Two uprights form the spine of a wearable lifting frame, one on each side of the wearer's back, and tie a pelvis beam to a shoulder beam. Heights count from the hip axis. Both beams lie behind a 4 mm back plate and have M8 threads at -15 and 15 mm (pelvis) and at 305 and 335 mm (shoulder); their screws go in from the wearer's side. On the front face, a belt is held by M5 screws at 0 and 42 mm and a shoulder yoke by M5 screws at 365 and 390 mm. Each upright takes up to 200 Nm of fore-and-aft bending. It may be 35 mm deep and 40 mm wide, and must end below 420 mm. Indoor use; 20 a year.

Bending fore and aft asks for depth, and parts screwed to both faces ask for flat walls. A square box tube gives both: 30 x 30 mm with 5 mm walls, in 6061-T6, sawn to 455 mm and drilled.

The M8 heads pass through 14 mm holes in the front wall and bear on the inside of the rear wall, which has 9 mm holes. The screws therefore clamp one 5 mm wall to the plate and beam, and can't crush the tube. It also leaves the front flat for the belt and yoke.

The weakest section is at these holes. About 2,260 mm³ of section modulus remains there, so 200 Nm gives some 90 MPa, a third of the alloy's yield.

The M5 threads are cut straight into the front wall. At 0.8 mm pitch, 5 mm holds six turns, enough for a belt and a yoke without inserts.

The part in CadQuery (millimetres):

```python
"""Upright. Box section along z; x = 0 is its middle."""

import cadquery as cq

CLEAR = {3: 3.4, 4: 4.5, 5: 5.5, 6: 6.6, 8: 9}
UPRIGHT = 30
UPRIGHT_WALL = 5
UPRIGHT_Z = (-40, 415)
FRAME_BOLTS_Z = (-15, 15, 305, 335)
BELT_BOLTS_Z = (0, 42)
YOKE_BOLTS_Z = (365, 390)


def rods(d, heights, length):
    """Rods along x from the middle of the upright, one at each height."""
    return (
        cq.Workplane("YZ")
        .pushPoints([(0, z) for z in heights])
        .circle(d / 2)
        .extrude(length)
    )


inner = UPRIGHT / 2 - UPRIGHT_WALL
part = (
    cq.Workplane("XY", origin=(0, 0, UPRIGHT_Z[0]))
    .rect(UPRIGHT, UPRIGHT)
    .rect(2 * inner, 2 * inner)
    .extrude(UPRIGHT_Z[1] - UPRIGHT_Z[0])
)

# the head passes the front wall and bears on the rear one
part = part.cut(rods(CLEAR[8], FRAME_BOLTS_Z, UPRIGHT))
part = part.cut(rods(14, FRAME_BOLTS_Z, -UPRIGHT))

part = part.cut(rods(5, BELT_BOLTS_Z + YOKE_BOLTS_Z, -UPRIGHT))

result = part
```
